A servo cylinder swings in a fork on two short pins, one from each side. Please design the pin; an arm takes 24, and we build one arm a year.

Measure from the fork arm's outer face. The arm is 10 mm thick with a reamed 10 mm hole, chamfered 0.5 mm at the mouth. An M4 thread meets that hole at right angles, 5 mm in. After 0.1 mm of play comes a composite bush of 10 mm bore, from 10.1 to 16.1 mm, fixed in the cylinder's wall; its bore is opened 0.5 mm at the mouth, toward the arm. At 17.1 mm the cylinder's bore begins, where a sliding piece passes: nothing may reach in.

The cylinder swings slowly through 39°. Each pin carries 1,650 N continuously and 2,250 N at peak, in both directions. It must come out from outside with hand tools.

The pin stands still in the fork while a composite bush turns on it, so it needs a hard, smooth surface over a tough core: 16MnCr5, turned, case-hardened and ground to 9.96 mm.

It is 16.5 mm long under the head. That fills the bush and stops 0.6 mm short of the cylinder's bore. A head 16 mm across and 4 thick stops it on the fork's outer face and gives a grip for pulling it out. The 0.5 mm fillet under the head lies in the hole's chamfer.

A groove 0.35 mm deep, with a 3.4 mm floor, sits 5 mm from the head. A set screw in the fork's M4 thread enters it and keeps the pin in, and any burr it raises stays below the running diameter.

At peak, 2,250 N acts about 3.4 mm beyond the arm and bends the pin at 78 MPa. The bush sees about 41 MPa.

The model, in FreeCAD:

```python
"""Small pivot pin."""

import math

import FreeCAD as App
import Part
from FreeCAD import Vector

EDGE = 0.5  # lead-ins and broken edges
RUN = 0.04  # off a shaft in a composite bush
PIN_GROOVE = (3.4, 0.35)  # floor and depth, for the set screw that keeps a pivot pin


class SMALL:
    """Sizes of the small servo cylinder and its joints. The pin is drawn along its own z: 0 is the fork arm's outer face, and the tip points to -z."""
    # universal joint
    fork_arm = 10
    pin, pin_length, pin_head = 10, 16.5, (16, 4)


def pin_profile(s):
    """From the tip to the head, which bears on z = 0."""
    tip = -s.pin_length
    r, (head, high), (floor, deep), middle = (s.pin - RUN) / 2, s.pin_head, PIN_GROOVE, -s.fork_arm / 2
    groove = [(r, middle - floor / 2 - deep), (r - deep, middle - floor / 2), (r - deep, middle + floor / 2), (r, middle + floor / 2 + deep)]
    return [(r - EDGE, tip), (r, tip + EDGE), *groove, (r, 0), (head / 2, 0), (head / 2, high - 1), (head / 2 - 1, high)]


s = SMALL

points = pin_profile(s)
x, z = points[-4]  # the corner under the head, which is filleted
shank = [(0, points[0][1]), *points[:-4], (x, z - EDGE)]
head = [(x + EDGE, z), *points[-3:], (0, points[-1][1]), shank[0]]
bend = EDGE * (1 - math.sqrt(0.5))
fillet = Part.Arc(Vector(x, 0, z - EDGE), Vector(x + bend, 0, z - bend), Vector(x + EDGE, 0, z))

shank_wire = Part.makePolygon([Vector(px, 0, pz) for px, pz in shank])
head_wire = Part.makePolygon([Vector(px, 0, pz) for px, pz in head])
profile = Part.Wire(shank_wire.Edges + [fillet.toShape()] + head_wire.Edges)

result = Part.Face(profile).revolve(Vector(0, 0, 0), Vector(0, 0, 1), 360)
Part.show(result)
```
